Please draw the lid over a servo's gear train. Heights are from the servo's underside, X from the output axis.

It sits on the middle case at Z 12.7, outline 19.8 × 8.3 centred on X 5.5, with a 0.7 lip on the inner half of its wall, left out for 2.36 each way from the two corners with screws. Two 1 mm screws come up at (14.4, −3.15) and (−3.4, 3.15), tips at Z 15.6. The chassis locates the servo by its ends, 20.5 apart.

The output wheel is 6.85 across, Z 16.2 to 19.1; its 4.8 collar ends at 19.4 and its 4 mm journal at 20.4, with 24 N sideways. Stop it at ±60°: opposite the gears, its top has a way 1.3 deep and 150° wide, between lugs at radius 2.4 to 3.45. At X 4.4, a 2.93 pinion ends at 19.1 and its 0.6 pin at 20.2. At X 8.1, a gear ends at 16.4, with a 1 mm stub to 17.6. Other wheels, up to 5.9 across, turn about X 4.4 and 8.1, below Z 15.95. 200,000 yearly.

Only the output wheel and one pinion need height, so the roof stays at Z 17.4 and a tower with a lobe rises to 20.4 over those two. The tower is cut flush with the case's sides. That leaves about 0.5 mm of wall beside its 7.2 mm bore, which is why I choose moulded PA6: it flows into thin sections and makes a good bearing for an acetal journal.

The journal runs in a 4.06 mm bore through the tower's 0.8 mm roof. The pin's head and the stub get blind seats, each under a small cap or boss that keeps material over the hole. All these seats form on the same mould half, so their centres stay true to each other.

A 30° block hangs from the tower's ceiling to Z 18.05. In a 150° way it leaves 60° to each side. Ribs across the ends bring the length to 20.5 mm. The screws form their own thread in 0.8 mm pilots.

CAD program (CadQuery, mm):

```python
"""Top cover."""

import math
import cadquery as cq

DRAFT = 0.6
LEAD_IN, LEAD_ANGLE = 0.3, 30  # length and slope of the chamfers that lead one piece into another
PLAY, GAP = 0.12, 0.15  # across a fit that locates no gear; between pieces that pass each other
BORE_PLAY = 0.02
JOURNAL_PLAY = 0.06
END_FLOAT, WHEEL_GAP = 0.2, 0.25  # of each stack of gears; between wheels that overlap, more than float and tilt together
CASE_L, CASE_W, CASE_R = 20, 8.5, 0.6
CABLE_END = -4.5
FAR_END = CABLE_END + CASE_L
LOWER_SEAM, UPPER_SEAM, SHOULDER, TOWER_TOP = 4.5, 12.7, 17.4, 20.4
SEAM_BREAK, EDGE_BREAK, EDGE_R, FOOT_R = 0.08, 0.1, 0.15, 0.15
RIB_OUT, RIB_H = 0.25, 0.7
BEVEL = 1.15
TOWER_D, LOBE_D, LOBE_BLEND = 8.6, 4.3, 1.5
CAP_X, CAP_D, CAP_H = 4.8, 2.5, 0.25
BOSS_X, BOSS_D, BOSS_H, BOSS_R = 8.25, 2, 1.15, 0.3
COVER_DIMPLE, COVER_DIMPLE_D, COVER_DIMPLE_H = (9.3, 2.2), 1.4, 0.15
WALL, INNER_R, FLOOR_R = 0.8, 0.3, 0.2
LIP_H, REBATE = 0.7, WALL / 2  # half lap at both seams
DECK_TOP = 11.45
CEILING, TOWER_CEILING = SHOULDER - WALL, TOWER_TOP - WALL
SCREW_L = 15
SCREW_HEAD_H = 0.6
SCREW_INSET = 1.1
SCREW_PILOT = 0.8
SCREW_POST = 2.3
SCREW_POST_R = 1
TIP_ROOM = 0.55  # beyond the tip of each screw; all form their own thread, over 2 d long, which locks them
SCREW_CORNERS = [(FAR_END, -CASE_W / 2), (CABLE_END, CASE_W / 2)]
SCREWS = [(x - math.copysign(SCREW_INSET, x), y - math.copysign(SCREW_INSET, y)) for x, y in SCREW_CORNERS]
STAGES = [(0.2, 9, 26, 0.7), (0.2, 9, 28, 0.7), (0.2, 9, 28, 0.7), (0.2, 9, 28, 1.5), (0.25, 9, 26, 2.9)]
SHIFTS = [(0.35, -0.35), (0.3, -0.3), (0.3, -0.3), (0.3, -0.3), (0.45, -0.35)]  # of pinion and wheel, in modules; the first and the last leave a rim round the bore
CENTRES = [module * ((pinion + wheel) / 2 + sum(shifts)) for (module, pinion, wheel, _), shifts in zip(STAGES, SHIFTS)]
PIN_A_X = CENTRES[4]
PIN_B_X = PIN_A_X + CENTRES[3]
WHEEL_Z = [DECK_TOP + GAP + sum(stage[3] + WHEEL_GAP for stage in STAGES[:k]) for k in range(5)]
OUTPUT_WHEEL_TOP = WHEEL_Z[4] + STAGES[4][3]
LOBE_CEILING = OUTPUT_WHEEL_TOP + END_FLOAT
PIN_D = 0.6
PIN_SEAT_ANGLE = 45
PIN_A_L, PIN_A_FOOT = 10, 10.2
GEAR_BORE = PIN_D + BORE_PLAY
STUB_D, STUB_TOP = 1, 17.6
TOWER_BORE, LOBE_BORE = 7.2, 3.2
JOURNAL_D = 4
SHAFT_TOP, COLLAR_D = 23.2, 4.8
LUG_H = 1.3
STOP_BLOCK = 30


def polar(radius, angle):
    return radius * math.cos(math.radians(angle)), radius * math.sin(math.radians(angle))


def lean(height, angle=DRAFT):
    """What a drafted face moves in over that height."""
    return abs(height) * math.tan(math.radians(angle))


def rounded(centres, length, width, radius):
    """Rectangles with rounded corners."""
    return cq.Sketch().push(centres).rect(length, width).reset().vertices().fillet(radius).reset()


def outline(z, inset=0.0, posts=False, drop=0.0):
    """The case's section at height z, moved in by inset; with posts, the two screw corners are left out.

    With drop, the section is carried down that far and widens with the draft."""
    inset += lean(z - LOWER_SEAM)
    spread = lean(drop)
    section = rounded(
        [(CABLE_END + CASE_L / 2, 0)],
        CASE_L - 2 * inset + 2 * spread,
        CASE_W - 2 * inset + 2 * spread,
        max(CASE_R - inset, INNER_R) + spread,
    )
    if posts:
        side = 2 * (SCREW_POST - spread)
        section = section.face(rounded(SCREW_CORNERS, side, side, SCREW_POST_R - spread), mode="s")
    return cq.Workplane("XY", origin=(0, 0, z - drop)).placeSketch(section)


def seam_rebate(z):
    """The room for the lip of the shell below, with its mouth broken"""
    room, mouth = [outline(z, inset, posts=True) for inset in (REBATE, REBATE - EDGE_BREAK)]
    return room.extrude(LIP_H + PLAY).union(mouth.extrude(LEAD_IN, taper=LEAD_ANGLE))


def sector(z, inner, outer, middle, angle):
    start, end = middle - angle / 2, middle + angle / 2
    return (
        cq.Workplane("XY", origin=(0, 0, z))
        .moveTo(*polar(inner, start))
        .lineTo(*polar(outer, start))
        .threePointArc(polar(outer, middle), polar(outer, end))
        .lineTo(*polar(inner, end))
        .threePointArc(polar(inner, middle), polar(inner, start))
        .close()
    )


def cored_hole(x, y, mouth, end, diameter, lead_in=LEAD_IN, angle=LEAD_ANGLE):
    """The room of a core pin that enters at height mouth, with a lead-in there."""
    radius = diameter / 2
    return (
        cq.Workplane("XZ", origin=(x, y, 0))
        .polyline([(0, mouth), (radius + lean(lead_in, angle), mouth), (radius, mouth + lead_in), (radius, end), (0, end)])
        .close()
        .revolve(360, (0, 0), (0, 1))
    )


def tower_plan(outset=0.0):
    """Tower and lobe with the blends between them, moved out by outset."""
    tower_r, lobe_r, blend_r = TOWER_D / 2 + outset, LOBE_D / 2 + outset, LOBE_BLEND - outset
    # centre of the blend, and the directions to it from the tower and from the lobe
    x = (PIN_A_X ** 2 + (tower_r + blend_r) ** 2 - (lobe_r + blend_r) ** 2) / (2 * PIN_A_X)
    y = math.sqrt((tower_r + blend_r) ** 2 - x ** 2)
    from_tower, from_lobe = math.degrees(math.atan2(y, x)), math.degrees(math.atan2(y, x - PIN_A_X))
    tx, ty = polar(tower_r, from_tower)
    lx, ly = polar(lobe_r, from_lobe)
    mx, my = polar(blend_r, (from_tower + from_lobe) / 2)
    return (
        cq.Workplane("XY", origin=(0, 0, CEILING))
        .moveTo(tx, ty)
        .threePointArc((-tower_r, 0), (tx, -ty))
        .threePointArc((x - mx, my - y), (PIN_A_X + lx, -ly))
        .threePointArc((PIN_A_X + lobe_r, 0), (PIN_A_X + lx, ly))
        .threePointArc((x - mx, y - my), (tx, ty))
        .close()
    )


rim, rebate = outline(UPPER_SEAM), seam_rebate(UPPER_SEAM)
room = outline(CEILING, WALL, posts=True, drop=CEILING - UPPER_SEAM)
stop = sector(TOWER_CEILING, COLLAR_D / 2 + GAP, TOWER_BORE / 2 + GAP, 180, STOP_BLOCK)
holes = [cored_hole(x, y, UPPER_SEAM, SCREW_HEAD_H + SCREW_L + TIP_ROOM, SCREW_PILOT) for x, y in SCREWS]
holes += [cored_hole(PIN_A_X, 0, LOBE_CEILING, PIN_A_FOOT + PIN_A_L + PLAY, GEAR_BORE, angle=PIN_SEAT_ANGLE),
          cored_hole(PIN_B_X, 0, CEILING, STUB_TOP + WHEEL_GAP, STUB_D + BORE_PLAY, lead_in=EDGE_BREAK, angle=PIN_SEAT_ANGLE),
          cored_hole(0, 0, TOWER_CEILING, TOWER_TOP, JOURNAL_D + JOURNAL_PLAY)]
bevel_x = FAR_END - lean(SHOULDER - LOWER_SEAM) - BEVEL
bevel = cq.Workplane(cq.Plane((bevel_x, 0, SHOULDER), (0, 1, 0), (1, 0, 1)))
dimple_r = (COVER_DIMPLE_D ** 2 / 4 + COVER_DIMPLE_H ** 2) / (2 * COVER_DIMPLE_H)

cover = rim.extrude(SHOULDER - UPPER_SEAM, taper=DRAFT)
cover = cover.cut(bevel.box(CASE_L, CASE_L, CASE_L, centered=(True, True, False)))
cover = cover.edges().filter(lambda edge: edge.BoundingBox().zmin > SHOULDER - BEVEL - GAP).chamfer(EDGE_BREAK)
# shallow dimple behind the boss
cover = cover.cut(cq.Workplane("XZ", origin=(*COVER_DIMPLE, SHOULDER - COVER_DIMPLE_H + dimple_r)).sphere(dimple_r))

# tower and lobe, blended into the shoulder and flush with the sides of the case
tower = tower_plan().extrude(TOWER_TOP - CEILING, taper=DRAFT).faces(">Z").edges().fillet(EDGE_R)
tower = tower.union(tower_plan(FOOT_R).extrude(WALL))
ledge = tower.faces("|Z").filter(lambda face: abs(face.Center().z - SHOULDER) < SEAM_BREAK).val()
tower = tower.newObject(ledge.innerWires()[0].Edges()).fillet(FOOT_R)
tower = tower.intersect(rim.extrude(SHAFT_TOP - UPPER_SEAM, taper=DRAFT))
cover = cover.union(tower)

for x, z, diameter, height, radius in ((CAP_X, TOWER_TOP, CAP_D, CAP_H, EDGE_R), (BOSS_X, SHOULDER, BOSS_D, BOSS_H, BOSS_R)):  # over the seats of the pin and the stub
    cover = cover.union(
        cq.Workplane("XY", origin=(x, 0, z))
        .circle(diameter / 2)
        .extrude(height, taper=DRAFT)
        .faces(">Z")
        .edges()
        .fillet(radius)
    )
cover = cover.edges(cq.selectors.NearestToPointSelector((BOSS_X, 0, SHOULDER))).fillet(FOOT_R)

# a rib across each end
ribs = (
    cq.Workplane("XY", origin=(0, 0, UPPER_SEAM))
    .placeSketch(rounded([(CABLE_END + CASE_L / 2, 0)], CASE_L + 2 * RIB_OUT, CASE_W - 2 * lean(UPPER_SEAM - LOWER_SEAM), INNER_R))
    .extrude(RIB_H, taper=DRAFT)
    .faces(">Z")
    .edges()
    .fillet(EDGE_R)
)
cover = cover.union(ribs).cut(rebate)

# the room of the fast gears
hollow = room.extrude(CEILING - UPPER_SEAM, taper=DRAFT).faces(">Z").edges().fillet(FLOOR_R)
hollow = hollow.cut(bevel.workplane(offset=-WALL).box(CASE_L, CASE_L, CASE_L, centered=(True, True, False)))
cover = cover.cut(hollow)

for x, bore, top in ((0, TOWER_BORE, TOWER_CEILING), (PIN_A_X, LOBE_BORE, LOBE_CEILING)):  # the rooms of the last stage
    cover = cover.cut(
        cq.Workplane("XY", origin=(x, 0, UPPER_SEAM))
        .circle(bore / 2 + lean(top - UPPER_SEAM))
        .extrude(top - UPPER_SEAM, taper=DRAFT)
    )
cover = cover.union(stop.extrude(-(TOWER_CEILING - OUTPUT_WHEEL_TOP + LUG_H - WHEEL_GAP)))  # end stop for the output gear's lugs
for hole in holes:
    cover = cover.cut(hole)

result = cover
```
